Results leave an analyzer as a printed strip that climbs the outside of a sheet-metal door. The strip must stay near the door, and the door, held by magnets, needs a grip.

- Datum: the door's outer face, with the strip's centre line.
- Paper: 57 mm wide, running straight up from a slot 61 mm below.
- The door is 1.5 mm sheet, 95.5 mm wide, and can be drilled; its back is reachable when it is off.
- Pull: up to 30 N outward at the middle, with two fingers.
- Nothing may show or catch on the front; it is wiped clean.
- Pieces needed: 100 a year, with no tooling money.

A bow over the paper does both jobs: it guides the strip and gives fingers an edge to pull. At 100 a year without tooling it is printed in nylon powder, then painted, and its rounded shape costs nothing extra.

The opening is 60 mm wide, 1.5 mm more than the paper on each side, and 4.5 mm deep. The bow is 7 mm high and stands 9 mm out, with sloped ends and its outer edges rounded to 3 mm so that sleeves and cloths slide over. The rounding runs on round both ends, down to the door. On the long edges alone it would leave each end with an upright step 3 mm high and sharp edges on its last 3.6 mm, which can catch. The step's shoulder is rounded to 4 mm, so that the rounding can follow it.

Above the paper 4.5 mm of nylon remains. Only the screws hold the bow against an outward pull. Taken as hinged there, 30 N at the middle of 70 mm gives 525 N mm. The rounded section has about 16.6 mm³, so the stress is about 32 MPa, under the 45 MPa or so that this nylon bears.

Two tapping screws come from behind the door into 1.7 mm holes, 70 mm apart and 6 mm deep. They don't break through, so the front stays closed.

The part in FreeCAD (millimetres):

```python
"""Paper lip. A bow that holds the printed strip against the door.
The door's outer face is z = 0, z points out of the door, and the strip climbs along y, with its centre line at x = 0."""

import math

import FreeCAD as App
import Part
from FreeCAD import Vector

PAPER_W = 57
PAPER_LIP = (84, 7, 9)
PAPER_LIP_SCREW = 35


def outline(points, y):
    """A face across y through the points (x, z) or (x, z, corner radius)."""
    corners = [Vector(p[0], y, p[1]) for p in points]
    bends = []
    for i, p in enumerate(points):
        corner = corners[i]
        if len(p) > 2:
            r = p[2]
            back = (corners[i - 1] - corner).normalize()
            ahead = (corners[(i + 1) % len(corners)] - corner).normalize()
            angle = back.getAngle(ahead) / 2
            start = corner + back * (r / math.tan(angle))
            middle = corner + (back + ahead).normalize() * (r / math.sin(angle) - r)
            end = corner + ahead * (r / math.tan(angle))
            bends.append((start, middle, end))
        else:
            bends.append((corner,))
    edges = []
    for i, bend in enumerate(bends):
        edges.append(Part.LineSegment(bends[i - 1][-1], bend[0]).toShape())
        if len(bend) > 1:
            edges.append(Part.Arc(*bend).toShape())
    return Part.Face(Part.Wire(edges))


length, h, out = PAPER_LIP
half, span = length / 2, PAPER_W / 2 + 1.5
bow = [(-half, 0), (-span, 0), (-span, out / 2, 2), (span, out / 2, 2), (span, 0), (half, 0), (half, out / 3, 4), (half - 7, out, 5), (7 - half, out, 5), (-half, out / 3, 4)]
lip = outline(bow, -h / 2).extrude(Vector(0, h, 0))

top = [e for e in lip.Edges if e.CenterOfMass.z > out - 0.01 and abs(e.CenterOfMass.y) > h / 2 - 0.01]
lip = lip.makeFillet(3, top)  # it follows the smooth outline round both ends, down to the door

for x in (-PAPER_LIP_SCREW, PAPER_LIP_SCREW):
    lip = lip.cut(Part.makeCylinder(1.7 / 2, 6, Vector(x, 0, 0)))

result = lip
Part.show(result)
```
